- Keeps a track roller from sliding outwards along its fixed axle.
- It sits on the 20 mm axle between the outer bearing and a steel side plate, whose face is 10 mm from the bearing's.
- The bearing's inner ring has a face up to 28 mm in diameter; beyond it lies a rubber seal that mustn't be touched.
- The roller needs 0.5 mm of end float, so that tightening the plate never loads the balls.
- When the machine slides sideways, one roller may push with 12.4 kN.
- Wet and gritty; 840 a year.

The length follows from the gap: 10 mm less 0.5 mm of float is 9.5 mm. The diameters have some freedom. A 26 mm outside stays on the bearing's inner ring and clear of the seal, and a 21 mm bore slides easily over the axle.

Those two sizes let it be cut from S355 tube. At 840 a year that leaves only facing to length, with no boring. The outer edges get 0.5 mm chamfers. Inside them the end face still has 144 mm², so 12.4 kN makes 86 MPa, far below yield. Zinc plating protects it from the wet.

The part in build123d (millimetres):

```python
"""Roller collar."""

from build123d import *

TRACK_Y = 350
PLATE_Y = 425
PLATE_T = 5
PLATE_IN = PLATE_Y - PLATE_T
ROLLER_L = 120
ROLLER_TUBE = (26, 21)
END_FLOAT = 0.5  # the outer rings turn under the load and are pressed in; the inner rings slide on their axle, so that no bolt loads the balls
ROLLER_COLLAR = PLATE_IN - TRACK_Y - ROLLER_L / 2 - END_FLOAT
UP = (Align.CENTER, Align.CENTER, Align.MIN)


def rims(part, *places):
    """The circular edges about z at each (diameter, z)."""
    circles = part.edges().filter_by(GeomType.CIRCLE)
    return [e for e in circles for d, z in places if abs(2 * e.radius - d) < 0.005 and (e.arc_center - Vector(0, 0, z)).length < 0.005]


tube = ROLLER_TUBE
length = ROLLER_COLLAR

with BuildPart() as sleeve:
    Cylinder(tube[0] / 2, length, align=UP)
    Hole(tube[1] / 2)
    chamfer(rims(sleeve, (tube[0], 0), (tube[0], length)), 0.5)

result = sleeve.part
```
